- Task: take the motor's torque to a toy's propeller at 3.2 to 1, and be the propeller's bearing.
- Heights count from the floor under the toy.
- Spindle: ground steel, 1.99 mm. Its collar, 3.5 mm across, has its underside at 18.4 mm. The lift, at most 0.24 N, goes into that face.
- At rest the part lies on a cap's nose at 10.5 mm; it should float 0.3 mm.
- Pinion: 10 teeth, module 0.3, 20°, profile shift +0.35, tip diameter 3.7 mm, 6.3 mm from the axis. Its full teeth run from 16.1 to 19.0 mm.
- Propeller: square hole 3.54 mm with 0.8 mm corners, from 10.6 to 15.2 mm, pressed on from below.
- The body's floor above is at 19.4 mm.
- Duty: 1.8 mN m at 11,400 rpm against the motor, 3.7 mN m at the start; flights of about five minutes, greased once.
- Yearly need: 300,000.

Acetal runs well on ground steel, so gear, shank and bearing can be one moulding. The bore is finished to 2.05 mm, which gives 0.06 mm of clearance, and it is 7.6 mm long to keep the propeller from tilting.

The ratio asks for 32 teeth. A shift of −0.35 matches the pinion and keeps the centres at 6.3 mm. The face is 2.4 mm wide, from 16.1 to 18.5 mm at rest, so it stays fully in mesh when it rises. Starting puts 3.7 / 4.8 = 0.8 N on the teeth.

The thrust face is the hub's top at 18.1 mm, which leaves the 0.3 mm of float. It lies in a dish, so the toothed rim can stand round the collar and save height. The pressure is 0.24 N / 5.3 mm² = 0.045 MPa. Three pads in the dish give the mould's gate a place away from that face. The 3.6 mm square shank drives the propeller, and a 5.2 mm shoulder stops it.

The model, in build123d:

```python
"""Propeller gear."""

import functools
import math
from build123d import *

ON_BASE = (Align.CENTER, Align.CENTER, Align.MIN)
HUB_Z = 19.4
COLLAR_H = 1
COLLAR_Z = HUB_Z - COLLAR_H
RUN_BORE = 2.05
END_FLOAT = 0.3  # the rotor is drawn at rest, and rises by this much in flight
MODULE, PRESSURE_ANGLE, SHIFT, BACKLASH = 0.3, 20, 0.35, 0.05
GEAR_TEETH, GEAR_W, GEAR_Z = 32, 2.4, 16.1
GEAR_D = MODULE * (GEAR_TEETH + 2 - 2 * SHIFT)
GEAR_FOOT, GEAR_TOP, GEAR_DISH_R, GEAR_COLLAR_D, GEAR_HUB_D = 10.5, COLLAR_Z - END_FLOAT, 3.5, 5.2, 3.8
DRIVE_SQUARE = 3.6
GATE_PAD_R, GATE_PAD_D = 3, 1.4
PROP_TOP = 15.2


def polar(r, angle, z=0):
    return Vector(r * math.cos(math.radians(angle)), r * math.sin(math.radians(angle)), z)


def turned(angle, z=0):
    return Location((0, 0, z), (0, 0, angle))


def ring_of(radius, z, count, start):
    return [turned(start + k * 360 / count, z) * Pos(radius, 0) for k in range(count)]


def turned_section(points, corners=(), radius=0):
    """A solid of revolution from (radius, height) points; the corners named by their index are rounded."""
    with BuildPart() as body:
        with BuildSketch(Plane.XZ) as section:
            Polygon(*points, align=None)
            if corners:
                fillet([section.vertices().sort_by_distance(points[k])[0] for k in corners], radius)
        revolve(axis=Axis.Z)
    return body.part


def tooth_outline(teeth, shift, tip_d):
    """Involute spur teeth, the first centred on +x."""
    pitch_r, alpha = MODULE * teeth / 2, math.radians(PRESSURE_ANGLE)
    base_r, tip_r, root_r = pitch_r * math.cos(alpha), tip_d / 2, pitch_r - MODULE * (1.25 - shift)
    thickness = MODULE * (math.pi / 2 + 2 * shift * math.tan(alpha)) - BACKLASH

    def flank(r, middle, side):
        roll = math.acos(min(base_r / r, 1))
        return polar(r, middle + side * math.degrees(thickness / 2 / pitch_r + math.tan(alpha) - alpha - math.tan(roll) + roll))

    start = max(base_r, root_r)
    radii = [start + (tip_r - start) * f for f in (0, 0.25, 0.6, 1)]
    with BuildSketch() as wheel:
        with BuildLine():
            for k in range(teeth):
                middle, following = k * 360 / teeth, (k + 1) * 360 / teeth
                for side in (-1, 1):
                    Spline(*[flank(r, middle, side) for r in radii])
                    if root_r < base_r:
                        Line(flank(root_r, middle, side), flank(base_r, middle, side))
                ThreePointArc(flank(tip_r, middle, -1), polar(tip_r, middle), flank(tip_r, middle, 1))
                ThreePointArc(flank(root_r, middle, 1), polar(root_r, (middle + following) / 2), flank(root_r, following, -1))
        make_face()
    return wheel.sketch


@functools.cache
def make_gear(bore=RUN_BORE):
    """Its long bore, moulded small and reamed, and its hub's face are the propeller's greased plain bearing; its square shank drives the propeller"""
    foot, web, face = GEAR_FOOT, GEAR_Z + 1, GEAR_Z + GEAR_W
    with BuildPart() as gear:
        with BuildSketch(Plane.XY.offset(foot)):
            RectangleRounded(DRIVE_SQUARE, DRIVE_SQUARE, 0.83)
        extrude(amount=PROP_TOP - foot)
        chamfer(gear.edges().group_by(Axis.Z)[0], 0.2)
        with Locations((0, 0, PROP_TOP)):
            Cylinder(GEAR_COLLAR_D / 2, GEAR_Z - PROP_TOP, align=ON_BASE)
        with BuildSketch(Plane.XY.offset(GEAR_Z)):
            add(tooth_outline(GEAR_TEETH, -SHIFT, GEAR_D))
        extrude(amount=GEAR_W)
        add(turned_section([(0, GEAR_TOP), (GEAR_HUB_D / 2 - 0.05, GEAR_TOP), (GEAR_HUB_D / 2, web), (GEAR_DISH_R - 0.05, web), (GEAR_DISH_R, face), (0, face)]), mode=Mode.SUBTRACT)
        with Locations(*ring_of(GATE_PAD_R, web, 3, 0)):  # pads for the gate, outside the thrust face
            Cylinder(GATE_PAD_D / 2, face - web, align=ON_BASE)
        add(turned_section([(0, foot), (bore / 2, foot), (bore / 2, GEAR_TOP - 0.2), (RUN_BORE / 2 + 0.15, GEAR_TOP), (0, GEAR_TOP)]), mode=Mode.SUBTRACT)
    return gear.part


result = make_gear()
```
